- Keeps a ball bearing at its distance from the steel core of a motor's rotor, and turns with both.
- Datum: the core's end face. The bearing's inner ring starts 3.25 mm from it.
- Inner ring: 5 mm bore, 8.5 mm outside. The outer ring and its shield stand still and begin at 8.7 mm diameter; they must not be touched.
- Shaft: 5 mm. For the first 0.5 mm from the core it tapers down from 5.1 mm.
- Largest axial load: 76 N, from the bearing preload and a pull on the shaft.
- It should not lead the rotor's field into the bearing.
- Warm, dry, inside a closed motor.
- 100,000 a year.

A steel ring would do the spacing but would carry the field into the bearing. Glass-filled nylon doesn't, and it can be moulded to length without turning.

The bush is 3.25 mm long. It is 8 mm across at the core and 7.94 mm at the bearing, so it bears on the inner ring and stays 0.3 mm inside the standing parts, even when its play on the shaft lets it sit 0.07 mm off centre. The bore is 5.15 mm at its narrow end and slides over the shaft. Toward the core it opens to 5.2 mm, which clears the shaft's taper.

Both tapers come from 0.55° of draft, with the mould parted at the wide end. A 0.3 mm chamfer there leads the bush onto the shaft. That chamfered end is the smallest bearing face, 24 mm², so 76 N gives about 3 MPa, little for this plastic even when warm.

CAD program (FreeCAD, mm):

```python
"""Spacer bush."""

import math
import FreeCAD as App
import Part
from FreeCAD import Vector

FRONT_H = 8
STACK_L = 31
INNER_DRAFT = 2
LEAD_IN = 0.3
FRONT_SEAT = 1.5  # from the motor's mounting face to the front bearing
SHEET_T = 0.5
CORE_SHEETS = 12
CORE_L = CORE_SHEETS * SHEET_T
MAGNET_T = 1
PAIR_L = 2 * CORE_L + MAGNET_T
SEPARATOR_T = 1.5
ROTOR_L = 2 * PAIR_L + SEPARATOR_T
ROTOR_Z = FRONT_H + (STACK_L - ROTOR_L) / 2
BEARING_W = 5
BUSH_D = 8
BUSH_BORE_D = 5.15
BUSH_L = ROTOR_Z - FRONT_SEAT - BEARING_W
PLASTIC_DRAFT = 0.55


def slope(angle):
    return math.tan(math.radians(angle))


def cored_hole(d, start, end, draft=INNER_DRAFT):
    """A hole along z that is d wide at start and narrows toward end."""
    depth = abs(end - start)
    return Part.makeCone(d / 2, d / 2 - depth * slope(draft), depth, Vector(0, 0, start), Vector(0, 0, end - start))


taper = BUSH_L * slope(PLASTIC_DRAFT)
bush = Part.makeCone(BUSH_D / 2, BUSH_D / 2 - taper, BUSH_L)
bush = bush.cut(cored_hole(BUSH_BORE_D + 2 * taper, 0, BUSH_L, PLASTIC_DRAFT))
bore_edges = [e for e in bush.Edges if abs(e.CenterOfMass.z) < 0.001 and e.Curve.Radius < BUSH_D / 2 - LEAD_IN]
bush = bush.makeChamfer(LEAD_IN, bore_edges)

result = bush
Part.show(result)
```
